Twelve spare crimping dies, under 0.5 kg in all, travel behind a door in the front of a mains-powered machine. The liner is the box round them and keeps fingers from the 230 V parts. In mm: x from the box's middle, y back from the panel's crease, z from the bench.

- Panel: opening 69.6 wide; runs back from z 33, 9° upward, 5° downward. The floor's top is at z 12 and starts at y 12; M3 screws come up through it at x ±26.5, y 28.
- Door: turns on a 3 mm pin at y 6.5, z 15. Its 6 mm magnet must hold at x 14.5, y 12.5, z 93.
- Two shelves, 66 wide, hang on the back at z 30 and 66.
- Neighbours: mains inlet from y 49, cover at z 108.8, chassis wall at x −42, circuit board at x 38.5.
- 1,500 a year, dry room.

The door's magnet needs steel to hold on to and the shelves are welded in, so the box is 1.2 mm DC01. One blank is laser-cut and bent six times, then powder-coated after welding. The chassis floor closes it underneath.

The back stands at y 48, 1 mm in front of the mains inlet, and the roof at z 108, 0.8 mm under the cover. From the roof a 19 mm lip hangs down to z 89. The magnet touches between z 90 and 96, so it lands fully on the lip.

The hinge pin lies in front of the floor's edge, where the chassis has nothing to carry it. So the side walls run forward through the opening to the panel's face and have the 3.2 mm pin holes themselves. At 69 mm over the walls, the box has 0.3 mm of play on each side of the opening.

Each side wall stands on its own 14 mm foot. The feet turn inward and take pressed-in M3 nuts for the floor screws.

The box takes its earth from the chassis through its feet. With coating between them, a mains wire that comes loose behind the back could make the box live. So the whole underside of each foot is masked and stays bare, and so do the lower edges of the side walls and the back, which stand on the floor too. The chassis's designer is asked for a bare patch under each foot on the floor's top, from x 19.5 to 35.5 on either side and from y 12 to 49, and for a bare strip between the two under the back, from y 46 to 49. Coating there would hold the back up and tilt the feet. The two screws then clamp steel on steel. Bare circles of 10 mm round the screw holes wouldn't do: with 0.08 mm of coating round each, the steels would lie 0.16 mm apart, and an M3 screw can't bend the 1.2 mm foot that far across so small a circle.

The part in build123d (millimetres):

```python
"""Liner."""

import math
from build123d import *

FOOT_H = 10
CHASSIS_T = 2
COVER_T = 1.2
BEND_R = 1.2
FLOOR = FOOT_H + CHASSIS_T
CREASE_Z, PANEL_LEAN, APRON_LEAN = 33, 9, 5
HOLE_PLAY = 0.2
DOOR_HINGE = (6.5, 15)
DOOR_PIN_D = 3
LINER_X = -214.5
LINER_W = 69
LINER_BACK = 48
LINER_TOP = 108
LINER_LIP_Y, LINER_LIP_H, SILL_Y = 12.5, 19, 12
LINER_FOOT, LINER_SCREWS = 14, [(LINER_X + side * 26.5, 28) for side in (-1, 1)]
CLINCH = {3: (4.2, 6.3, 1.5), 4: (5.4, 7.9, 2)}  # shank, body, high
UP = (Align.CENTER, Align.CENTER, Align.MIN)


def tan(angle):
    return math.tan(math.radians(angle))


def plus(a, b):
    return (a[0] + b[0], a[1] + b[1])


def turned(point, angle):
    c, s = math.cos(math.radians(angle)), math.sin(math.radians(angle))
    return (point[0] * c - point[1] * s, point[0] * s + point[1] * c)


def heading(a, b):
    return math.degrees(math.atan2(b[1] - a[1], b[0] - a[0]))


def front(z, out=0):
    """The point (y, z) of the front wall's outer face at height z, or that far before it."""
    return ((z - CREASE_Z) * tan(PANEL_LEAN if z > CREASE_Z else -APRON_LEAN) - out, z)


def outline(points):
    """A polygon of (x, y) or (x, y, corner radius)."""
    with BuildSketch() as shape:
        Polygon(*[p[:2] for p in points], align=None)
        for p in points:
            if len(p) > 2:
                fillet(shape.vertices().sort_by_distance((p[0], p[1], 0))[0], p[2])
    return shape.sketch


def bent(points, t, r=BEND_R):
    """The section of a sheet, t thick, that lies on the left of a line of points and is bent at each with inside radius r."""
    ways = [heading(a, b) for a, b in zip(points, points[1:])]
    near, far = [points[0]], [plus(points[0], turned((0, t), ways[0]))]
    for p, before, after in zip(points[1:], ways, ways[1:]):
        bend = (after - before + 180) % 360 - 180
        near.append((*p, r + t if bend > 0 else r))
        far.append((*plus(p, turned((-t * tan(bend / 2), t), before)), r if bend > 0 else r + t))
    return outline([*near, points[-1], plus(points[-1], turned((0, t), ways[-1])), *far[::-1]])


def flange(length, height, t):
    """A flange with its bend, rising along z with its outer face on x = 0, from a sheet that lies on z = 0 toward -x."""
    with BuildPart() as part:
        extrude(Plane.XZ * bent([(-2 * t - BEND_R, 0), (0, 0), (0, height)], t), length / 2, both=True)
    return part.part


def flange_room(length, t):
    """What a sheet gives up for that flange, with a relief at each end."""
    with BuildPart() as part:
        Box(2 * (1.5 * t + BEND_R), length + 2 * t, t, align=UP)
    return part.part


t, corner = COVER_T, COVER_T + BEND_R
between, back = LINER_W - 2 * (corner + t / 2), LINER_BACK - corner - t / 2
foot = (SILL_Y + 2, back - 2 * corner)
with BuildPart() as liner:
    section = bent([(LINER_BACK, FLOOR), (LINER_BACK, LINER_TOP), (LINER_LIP_Y, LINER_TOP), (LINER_LIP_Y, LINER_TOP - LINER_LIP_H)], t)
    extrude(Plane.YZ * section, between / 2, both=True)
    plan = bent([(LINER_W / 2, LINER_BACK - 2 * corner), (LINER_W / 2, LINER_BACK), (-LINER_W / 2, LINER_BACK), (-LINER_W / 2, LINER_BACK - 2 * corner)], t)
    extrude(Plane.XY.offset(FLOOR + corner + t / 2) * plan, LINER_TOP - FLOOR - 2 * corner - t)
    wall = [front(FOOT_H + 0.5), (SILL_Y - 1, FOOT_H + 0.5), (SILL_Y - 1, FLOOR), (back, FLOOR), (back, LINER_TOP), front(LINER_TOP), front(CREASE_Z)]
    for side in (-1, 1):  # each wall carries the door's pin and stands on a foot of its own, whose underside stays bare to earth the box
        extrude(Plane.YZ.offset(side * (LINER_W - t) / 2) * outline(wall), t / 2, both=True)
        with Locations(Plane((side * LINER_W / 2, sum(foot) / 2, FLOOR), x_dir=(0, 0, -1), z_dir=(-side, 0, 0))):
            add(flange_room(foot[1] - foot[0], t), mode=Mode.SUBTRACT)
            add(flange(foot[1] - foot[0], LINER_FOOT, t))
    with BuildSketch(Plane.YZ):
        with Locations(DOOR_HINGE):
            Circle((DOOR_PIN_D + HOLE_PLAY) / 2)
    extrude(amount=LINER_W, both=True, mode=Mode.SUBTRACT)
    with BuildSketch(Plane(origin=(-LINER_X, 0, FLOOR))):
        with Locations(*LINER_SCREWS):
            Circle(CLINCH[3][0] / 2)
    extrude(amount=t, mode=Mode.SUBTRACT)

result = liner.part
```
